- Seats a small plug connector on top of a metal control box and keeps its solder joints off the metal.
- Datum: a point on the box top, 27 mm behind the front edge and 29 mm ahead of the rear edge.
- The connector's circuit carrier reaches 20 mm right and 23 mm left of the datum, 36 mm ahead and 3 mm behind. It therefore overhangs the box.
- The connector's body stands on the carrier from 9 to 25 mm ahead.
- A cable hole's rim begins 35 mm to the right.
- Connector and carrier weigh 19 g; plugs are pushed in by hand.
- Ten a year, for dry rooms.

Solder joints make the carrier's underside uneven, and it mustn't touch the box. Foam yields round the joints and insulates them, so the carrier needs neither screws nor holes. It is glued to the pad, and the pad to the box.

The pad is laser cut from 8 mm sheet, 50 x 46 mm with 3 mm corners, and centred on the datum. Sideways it covers the whole carrier, with 2 mm to spare on the left and 5 mm on the right. It stays 10 mm from the cable hole.

Forward it reaches 23 mm, so it supports nearly all of the connector's body, where the plugging force acts. The front 13 mm of the carrier carries nothing heavy and is left overhanging.

CAD program (build123d, mm):

```python
"""Connector pad."""

from build123d import *

CONNECTOR_PAD = (50, 46, 8)
X, Y, Z = Vector(1, 0, 0), Vector(0, 1, 0), Vector(0, 0, 1)


def both(size):
    return -size / 2, size / 2


def outline(points):
    """A sketch through (u, v) or (u, v, corner radius)."""
    with BuildSketch() as sketch:
        Polygon(*(p[:2] for p in points), align=None)
        for u, v, r in (p for p in points if len(p) == 3):
            fillet(sketch.vertices().sort_by_distance((u, v, 0))[0], r)
    return sketch.sketch


def oblong(us, vs, r):
    return outline([(us[0], vs[0], r), (us[1], vs[0], r), (us[1], vs[1], r), (us[0], vs[1], r)])


def prism(sketch, axis, span, mode=Mode.ADD):
    """Extrudes a sketch along X (drawn in y, z), Y (drawn in x, z) or Z (drawn in x, y)."""
    plane = Plane.YZ.offset(span[0]) if axis == X else Plane.XZ.offset(-span[0]) if axis == Y else Plane.XY.offset(span[0])
    extrude(plane * sketch, span[1] - span[0], dir=axis, mode=mode)


with BuildPart() as part:
    prism(oblong(both(CONNECTOR_PAD[0]), both(CONNECTOR_PAD[1]), 3), Z, (0, CONNECTOR_PAD[2]))

result = part.part
```
